The terminal block of a 400 V plug needs a lid that guides the cores in. Its datum is the block's rear rim; rearward is positive.

- Housing bore round it: 46.4 mm.
- Four pin tails, 6 mm half rounds with the flat outward, on a 21.5 mm circle, end at +2.0. Their inner side is cut flat too, for the core, which leaves them 2 mm thick. Cover and steady them.
- Four slide heads, 5.8 × 3 mm, outer face at radius 20.5, pass through; their 11.3 mm wide plates must stop at 0.
- A cross of barriers, here 1.3 mm thick and 22.6 across with one arm 2 mm longer, runs through to +6.5.
- Two bosses on a 34 mm circle at 45° end at −15. Screws: tapping 2.9 × 9.5, head 5.5 mm; they need 8 mm in the boss.
- Cores up to 2.5 mm² (2.05 mm bare, about 4 insulated), stripped 12 mm, run to −8.8, centred on radius 7.45. Earth should be left longest.

Plugging in pushes the block rearward with 150 N. Quantity: 200,000 yearly.

This lid takes 75 N at each screw and touches live parts, so it is moulded in flame-retardant PA6 with 30% glass.

The plate is 45.2 mm across and 3 thick. Two wells reach 15 mm forward to the bosses and end in floors 1.5 mm thick. They sink the heads and let 9.5 mm screws engage 8 mm; from the plate itself the screws would have to be 16.5 mm longer.

The tails end in blind pockets 2.2 mm deep, which steady them and leave 0.8 mm of plastic behind. Pockets and openings have a 0.7 mm lead-in, because four tails and four slides must be found at once. The slide openings are 6.1 mm wide, so the 11.3 mm plates stop against the rim.

Each core enters a sleeve with a 4.2 mm bore that takes the insulation, then a funnel down to 2.6 mm that gathers the strands. The sleeves are 3.5 mm high. Earth's is 5.5 mm and marks it.

The model, in CadQuery:

```python
"""Carrier cover. Shuts the chambers, covers and steadies the tails, leads the cores in and stops the slides

X is the plug's axis and points forward, so rearward is -X here; the block's rear rim, the brief's datum,
lies at x = -28.8. Earth is at -Z.
"""

import math

import cadquery as cq

draft = 0.5
play = 0.1  # a side
poles, pin_circle = 4, 21.5
spigot_x = -13.8
screw_circle = 34
screw_angle = 45
tail_d = 6
tail_t = 2
tail_x = -30.8
strip_t, bend_r = 0.76, 3.05
back_l, back_angle, ramp_l, ramp_angle = 4, math.radians(18), 5.2, math.radians(20)
slide_t = 1.4
head_w = 5.8
head_t = 3
loop_y = strip_t + bend_r
mid_r = bend_r + strip_t / 2
waist_y = loop_y + 2 * mid_r * math.cos(back_angle) - back_l * math.sin(back_angle)
knee_y = waist_y - 2 * mid_r * math.cos(ramp_angle) + ramp_l * math.sin(ramp_angle)
slide_y = knee_y + bend_r + strip_t + play + slide_t
carrier_wall = 1.5
barrier_t = 1.7
barrier_l = 23
barrier_key = 2
cover_d, cover_x, cover_t, well_d, well_bore = 45.2, -28.8, 3, 9.6, 6.6
entry_w, sleeve_bore, sleeve_w, sleeve_l, earth_sleeve_l, lead_in = 2.6, 4.2, 6.2, 3.5, 5.5, 0.7
flare = lead_in * math.tan(math.radians(30))
cover_back = cover_x - cover_t
entry_r = pin_circle / 2 - tail_t - entry_w / 2
screw_x = spigot_x - carrier_wall


def across(x, angle=0):
    """The plane square to the axis at x, turned about the axis."""
    return cq.Workplane("YZ", origin=(x, 0, 0)).transformed(rotate=(0, 0, angle))


def screws(x):
    """The two screw positions at x."""
    return across(x).polarArray(screw_circle / 2, screw_angle, 360, 2)


def cut_opening(body, angle, offset, length, width):
    """Cut a rectangular opening with a sharp-cornered lead-in through the cover."""
    opening = across(cover_x, angle).center(offset, 0).rect(length, width).extrude(-cover_t)
    mouth = (
        across(cover_x - lead_in, angle)
        .center(offset, 0)
        .rect(length, width)
        .workplane(offset=lead_in)
        .rect(length + 2 * flare, width + 2 * flare)
        .loft(ruled=True)
    )
    return body.cut(opening).cut(mouth)


def tail_outline(plane, margin=0):
    """Outline of a tail's pocket, flat on the outside."""
    centre = pin_circle / 2
    radius = tail_d / 2 + play + margin
    flat = play + margin
    half = math.sqrt(radius**2 - flat**2)
    return (
        plane.moveTo(centre + flat, half)
        .threePointArc((centre - radius, 0), (centre + flat, -half))
        .close()
    )


def rounded_square(width, radius):
    return cq.Sketch().rect(width, width).vertices().fillet(radius)


part = across(cover_back).circle(cover_d / 2).extrude(cover_t, taper=2)

# Two wells that sink the screws
part = part.union(screws(cover_x).circle(well_d / 2).extrude(spigot_x - cover_x, taper=1))
part = part.cut(screws(cover_back).circle(well_bore / 2).extrude(screw_x - cover_back, taper=1))
part = part.cut(screws(screw_x).circle(3.2 / 2).extrude(carrier_wall))

# Openings for the barriers and slides, and blind pockets for the tails, all with a lead-in
# One arm of the barriers is longer, so that the cover fits one way only
part = cut_opening(part, screw_angle, 0, barrier_l, barrier_t)
part = cut_opening(part, -screw_angle, barrier_key / 2, barrier_l + barrier_key, barrier_t)
slide_r = pin_circle / 2 + slide_y - head_t / 2
pocket = tail_outline(across(cover_x)).extrude(tail_x - 2 * play - cover_x)
pocket_mouth = tail_outline(
    tail_outline(across(cover_x - lead_in)).workplane(offset=lead_in), flare
).loft(ruled=True)
for k in range(poles):
    angle = 360 / poles * k
    part = cut_opening(part, angle, slide_r, head_t + 3 * play, head_w + 3 * play)
    part = part.cut(pocket.rotate((0, 0, 0), (1, 0, 0), angle))
    part = part.cut(pocket_mouth.rotate((0, 0, 0), (1, 0, 0), angle))

# Sleeves take the insulation and funnel cores up to 2.5 mm2 onto the tails; earth's stands higher
funnel = [(cover_t, entry_w), (0, entry_w), (-1, sleeve_bore), (-earth_sleeve_l, sleeve_bore + play)]
entry = cq.Workplane("YZ", origin=(cover_back, 0, -entry_r))
sections = [
    rounded_square(width, (width - 2) / 2).moved(cq.Location(cq.Vector(0, 0, height)))
    for height, width in funnel
]
core_way = entry.placeSketch(*sections).loft(ruled=True)
for k in range(poles):
    angle = 360 / poles * k
    sleeve = entry.placeSketch(rounded_square(sleeve_w, 2.1)).extrude(
        -(sleeve_l if k else earth_sleeve_l), taper=draft, combine=False
    )
    part = part.union(sleeve.rotate((0, 0, 0), (1, 0, 0), angle))
    part = part.cut(core_way.rotate((0, 0, 0), (1, 0, 0), angle))

result = part
```
